A plastic water tank, 560 mm long, 500 mm wide and about 31 kg when full, rides high in a sweeper, and this part carries it across the gap between two shelves. The shelves run lengthwise; each is 50.8 mm wide, with its middle 266.9 mm to either side of the centre line, and has M6 threads 110 mm behind and 170 mm ahead of the tank's middle. The tank's straps are screwed down through the same holes. Frame posts limit the width to 584 mm. The tank must not creep forward or back when the machine brakes, water will be spilt here, and 200 are needed a year.

The shelves' inner edges are 483 mm apart, so the tank's 500 mm width overlaps each by only 8.5 mm. Something has to bridge the gap.

A flat 1.9 mm sheet would do it at 53 MPa, but 300 N would make it sag by nearly 7 mm. Turning both ends up 40 mm gives two beams across the gap. Together they offer about 1100 mm³ against 18 N·m, or 16 MPa. The same flanges hold the tank lengthwise. A moulded HDPE tank can come out 1%, or 5.6 mm, too long, and 30 °C of warming adds about 2.5 mm, so between faces 560 mm apart it might not go in. The flanges' inner faces therefore stand 570 mm apart, which leaves even that tank nearly 2 mm; foam rubber packed in at both ends keeps the tank from creeping.

The tray is laser-cut S235 with two bends of 3 mm inner radius, zinc plated against spilt water. It is 568.6 mm wide, which leaves about 8 mm to the posts on each side. Four 6.6 mm holes take the strap screws, so it needs no fixings of its own.

The model, in build123d:

```python
"""Tank tray."""

from build123d import *

SIDES = (-1, 1)  # right, left
CUT = Mode.SUBTRACT
Z = Vector(0, 0, 1)


def drill(places, diameter, depth):
    """Holes that reach depth to either side of each place."""
    with Locations(places):
        Cylinder(diameter / 2, 2 * depth, mode=CUT)


def outline(*corners):
    """A polygon of (u, v) or (u, v, radius) corners."""
    with BuildSketch() as shape:
        Polygon(*[c[:2] for c in corners], align=None)
        for u, v, *radius in corners:
            if radius:
                fillet(shape.vertices().sort_by_distance((u, v))[0], *radius)
    return shape.sketch if shape.sketch.face().normal_at().Z > 0 else Sketch([-shape.sketch.face()])


T2 = 1.9
RAIL = 50.8
TUBE = 25.4
CLEAR = {3: 3.4, 4: 4.5, 5: 5.5, 6: 6.6, 8: 9, 10: 11}


def bent(points, t, r):
    """The section of a strip of thickness t along its centre line, with inner radius r unless a point gives its own."""
    line, inner = [Vector(p[:2]) for p in points], [p[2] if len(p) > 2 else r for p in points]
    runs = [(b - a).normalized() for a, b in zip(line, line[1:])]
    lefts, rights = [], []
    for k, p in enumerate(line):
        a, b = runs[max(k - 1, 0)], runs[min(k, len(runs) - 1)]
        shift = Z.cross(a + b) * (t / 2 / (1 + a.dot(b)))
        radii = [(), ()] if k in (0, len(runs)) else [(inner[k],), (inner[k] + t,)][::1 if a.cross(b).Z > 0 else -1]
        lefts.append((*tuple(p + shift)[:2], *radii[0]))
        rights.append((*tuple(p - shift)[:2], *radii[1]))
    return outline(*rights, *lefts[::-1])


RAIL_Y = 305
FRAME_IN = RAIL_Y - TUBE / 2
TANK_X = 350
TANK_SIZE = (560, 500, 122)
TANK_PLAY = 10  # lengthwise, for a tank that comes out long or grows in the heat; packed with foam rubber at both ends
STRAP_X = (240, 520)
SHELF_Y = FRAME_IN - RAIL / 2

x = (TANK_SIZE[0] + TANK_PLAY + T2) / 2
with BuildPart() as tray:
    extrude(Plane.XZ * bent([(-x, 40), (-x, -T2 / 2), (x, -T2 / 2), (x, 40)], T2, 3), FRAME_IN - 8, both=True)
    drill([(x - TANK_X, s * SHELF_Y) for x in STRAP_X for s in SIDES], CLEAR[6], 2 * T2)

result = tray.part
```
